Insulates a motor's coils from the walls of one stator slot. Twelve per motor, 240,000 a year.

- Slot, from the stator's axis along its middle line: flat floor at 36 mm, 12.6 mm wide; sides close to 7.9 mm at 27.2 mm; tooth tips then close to a 2 mm mouth at 26.7 mm. Inner corners have 0.75 mm radius.
- Steel stack: 54 mm long, edges as stamped.
- Coils: enamelled wire on a 220 V drive, wound by needle through the mouth; thermal class F.
- Wedge: a plastic strip as long as the liner, slid in endways after winding. It shuts the mouth and lies on the liner's lips, from 0.9 mm off their fold to their edge. Its sides are 0.86 mm high; the end insulators hold the coils level with their top.
- Surface path from wire to steel: at least 2.5 mm at both ends and at the mouth.
- Every tenth of wall thickness takes room from copper.
- It goes in endways, before winding.

The liner has to insulate, survive a stamped edge and cost little slot area. A class F laminate of PET film and fleece, 0.25 mm thick, does this.

The blank is cut on a steel-rule die and folded hot over a former, so it keeps the slot's shape. Its corners follow the 0.75 mm radius and the film lies against the steel.

It is 58.8 mm long, standing 2.4 mm out of each end of the stack. With the film's own thickness the path over its edge is 2.65 mm, just above the demand.

At the mouth, lips 2.8 mm long fold in over the tooth tips. The sloping tip is nearly 3 mm long, so the lips cover it without narrowing the needle's way. The lips alone don't give the path demanded here, for a wire could lie at their very edge; the wedge must be in before the motor sees voltage. From a taut coil the path then runs 0.86 mm down the wedge's side, 1.9 mm beneath it and 0.25 mm over the film's edge, 3.0 mm in all. A slack turn of the 0.6 mm wire can still drop between fold and wedge. It then touches the lip 0.36 mm from the wedge, and the path is 0.36 + 1.9 + 0.25 = 2.51 mm: enough, but with nothing to spare, so the coils must be wound taut. Once wound, the coils trap the liner, and it needs no glue.

The part in OpenSCAD (millimetres):

```openscad
// Slot liner.

$fn = 96;

TEETH = 12;
SHEET = 0.5;
LAMINATIONS = 108;
STACK_L = SHEET * LAMINATIONS;
TOOTH_W = 6.5;
TIP_ROOT = 27.3;
TIP_SLOPE = 25;
SLOT_MOUTH = 2;
SLOT_FLOOR = 36;
SLOT_R = 0.75;
// over 2.5 of creepage from wire to iron, at the stack's ends and under the wedge
LINER_T = 0.25;
LINER_OUT = 2.4;
LINER_LIP = 2.8;

PITCH = 360 / TEETH;

function turn(point, angle) =
    let (c = cos(angle), s = sin(angle))
    [point.x * c - point.y * s, point.x * s + point.y * c];

function unit(v) = v / norm(v);
function left(v) = [-v.y, v.x];
function reversed(points) = [for (i = [len(points) - 1 : -1 : 0]) points[i]];

// One side of the slot that lies along x: the corners at its floor, at the tooth tip's root and at its mouth.
function slot_side() =
    let (
        half = TOOTH_W / 2,
        lean = PITCH / 2,
        floor_pt = turn([(SLOT_FLOOR - half * sin(lean)) / cos(lean), half], -lean),
        root = turn([TIP_ROOT, half], -lean),
        mouth = [root.x + (root.y + SLOT_MOUTH / 2) * tan(TIP_SLOPE - lean), -SLOT_MOUTH / 2]
    )
    [floor_pt, root, mouth];

// The liner's outside, lip to lip.
function liner_path() =
    let (
        corners = slot_side(),
        root = corners[1],
        side = [root + unit(corners[2] - root) * LINER_LIP, root, corners[0]]
    )
    concat(side, [for (p = reversed(side)) [p.x, -p.y]]);

// The arc that rounds the left-hand corner b between a and c, moved inwards by inset.
function corner_arc(a, b, c, r, inset) =
    let (
        u = unit(b - a),
        v = unit(c - b),
        sweep = acos(u * v),
        centre = b - u * r * tan(sweep / 2) + left(u) * r,
        start = atan2(u.y, u.x) - 90,
        steps = ceil($fn * sweep / 360)
    )
    [for (i = [0 : steps])
        let (angle = start + sweep * i / steps)
        centre + (r - inset) * [cos(angle), sin(angle)]];

// The path with rounded corners, moved inwards by inset.
function rounded_path(path, r, inset = 0) =
    let (n = len(path))
    concat(
        [path[0] + inset * left(unit(path[1] - path[0]))],
        [for (i = [1 : n - 2])
            each corner_arc(path[i - 1], path[i], path[i + 1], r, inset)],
        [path[n - 1] + inset * left(unit(path[n - 1] - path[n - 2]))]
    );

module liner() {
    path = liner_path();
    linear_extrude(height = STACK_L + 2 * LINER_OUT)
        polygon(concat(
            rounded_path(path, SLOT_R),
            reversed(rounded_path(path, SLOT_R, LINER_T))
        ));
}

liner();
```
